- Closes an ER11 collet on a router cutter, and pulls the collet out of its taper again when unscrewed.
- Datum: the collet's front face, z rearward.
- Collet: 8.6 mm across at z 0, widening at 30° a side to an 11.2 mm head. The head ends at z 2.5. Behind it is a groove, 9.5 mm in diameter, up to z 4.5.
- Shaft: M14 x 0.75 thread, starting at z 6.3 and 10.5 mm long. Behind it is an undercut, 12.8 mm in diameter, up to a 15.7 mm shoulder at z 18.8. Its taper has 8° a side.
- The collet closes by up to 0.5 mm in diameter.
- Shanks up to 7 mm pass through the front.
- Spanner flats on the shaft begin at z 24.5 and must stay free.
- Runs at 24,000 rpm, so it must be balanced. Cutters are changed many times a day.
- 3,000 a year.

The nut pushes on the collet's 30° cone and must hook behind its head to pull it out. The hook is a lip from z 3.1 to 3.9 with an 11 mm opening set 0.5 mm off centre. On one side it reaches 0.6 mm behind the head. The head is 0.2 mm wider than the opening and snaps through it off centre.

Closing by 0.5 mm takes 0.25 / tan 8° + 0.25 / tan 30° = 2.2 mm of nut travel. The lip's rear face lies 2.4 mm from the shaft's end, so 0.2 mm remains. The nut's rear face then stands at z 18.2, over the undercut and 0.6 mm short of the shoulder.

The off-centre lip would shake at 24,000 rpm. A 2 mm hole in the rear face, 9 mm from the axis and 1.3 mm deep, balances it.

The outside is 23 mm, 16 mm long, with a 21 mm hexagon on the front 8 mm. The mouth is 9 mm.

Seat and thread are turned in one chucking. 42CrMo4 is hardened against wear from daily changes, the seat is ground with the nut trued to its thread, so that they are concentric, and the nut is blackened.

CAD program (FreeCAD, mm):

```python
"""Collet nut."""

import math

import FreeCAD as App
import Part
from FreeCAD import Vector

ER_SEAT = 30
COLLET_FACE = 8.6


def seat_z(d):
    """Where the collet's front cone has this diameter."""
    return (d - COLLET_FACE) / 2 / math.tan(math.radians(ER_SEAT))


NOSE_THREAD = 14
NUT_D, NUT_L, NUT_FACE, NUT_CONE_L, NUT_MOUTH = 23, 16, 16, 2.5, 9
HEX_AF = 21
HEX_L = 8
LIP_D, LIP_OFFSET = 11, 0.5  # the collet's head snaps past this off-centre lip, which draws it out
LIP_AT, LIP_END = 3.1, 3.9  # clear of the collet's shoulder and the shaft's nose when the collet is shut
RECESS_D, RECESS_AT = 12.8, 2.3  # room for hooking the collet in
NUT_RELIEF_D, NUT_THREAD_AT = 14.3, 5.4
TRIM_D, TRIM_R = 2, 9  # a hole in the rear face balances the lip
TRIM_L = (LIP_D / TRIM_D) ** 2 * (LIP_END - LIP_AT) * LIP_OFFSET / TRIM_R
NUT_OUTSIDE = [(NUT_FACE, 0), (NUT_D, NUT_CONE_L), (NUT_D, NUT_L, 1)]
NUT_SEAT = [(NUT_MOUTH, seat_z(NUT_MOUTH)),
            (COLLET_FACE + 2 * RECESS_AT * math.tan(math.radians(ER_SEAT)), RECESS_AT)]


def chamfered(outline):
    """A closed outline as (radius, z) points, with its chamfers cut."""
    corners = [(p[0] / 2, p[1]) for p in outline]
    points = []
    for k, (corner, given) in enumerate(zip(corners, outline)):
        if len(given) == 2:
            points.append(corner)
            continue
        for other in (corners[k - 1], corners[(k + 1) % len(corners)]):
            points.append(tuple(a + (b - a) * given[2] / math.dist(corner, other) for a, b in zip(corner, other)))
    return points


def section(outside, bore=None):
    """Half section of a turned piece, solid if it has no bore."""
    bore = bore or [(0, outside[0][1]), (0, outside[-1][1])]
    points = [Vector(r, 0, z) for r, z in chamfered(bore + outside[::-1])]
    return Part.Face(Part.makePolygon(points + points[:1]))


def spanner_flats(across, length, count):
    """What the cutter takes away to leave flats, from z = 0 up."""
    box = Part.makeBox(across, across, length, Vector(across / 2, -across / 2, 0))
    boxes = [box.rotated(Vector(0, 0, 0), Vector(0, 0, 1), k * 360 / count) for k in range(count)]
    return boxes[0].multiFuse(boxes[1:])


bore = [(NUT_MOUTH, 0), *NUT_SEAT, (RECESS_D, RECESS_AT), (RECESS_D, LIP_AT), (NUT_MOUTH, LIP_AT), (NUT_MOUTH, LIP_END),
        (NUT_RELIEF_D, LIP_END), (NUT_RELIEF_D, NUT_THREAD_AT), (NOSE_THREAD, NUT_THREAD_AT), (NOSE_THREAD, NUT_L)]
nut = section(NUT_OUTSIDE, bore).revolve(Vector(0, 0, 0), Vector(0, 0, 1), 360)
nut = nut.cut(Part.makeCylinder(LIP_D / 2, LIP_END - LIP_AT, Vector(LIP_OFFSET, 0, LIP_AT)))
nut = nut.cut(Part.makeCylinder(TRIM_D / 2, TRIM_L, Vector(-TRIM_R, 0, NUT_L - TRIM_L)))
nut = nut.cut(spanner_flats(HEX_AF, HEX_L, 6))

result = nut.removeSplitter()
Part.show(result)
```
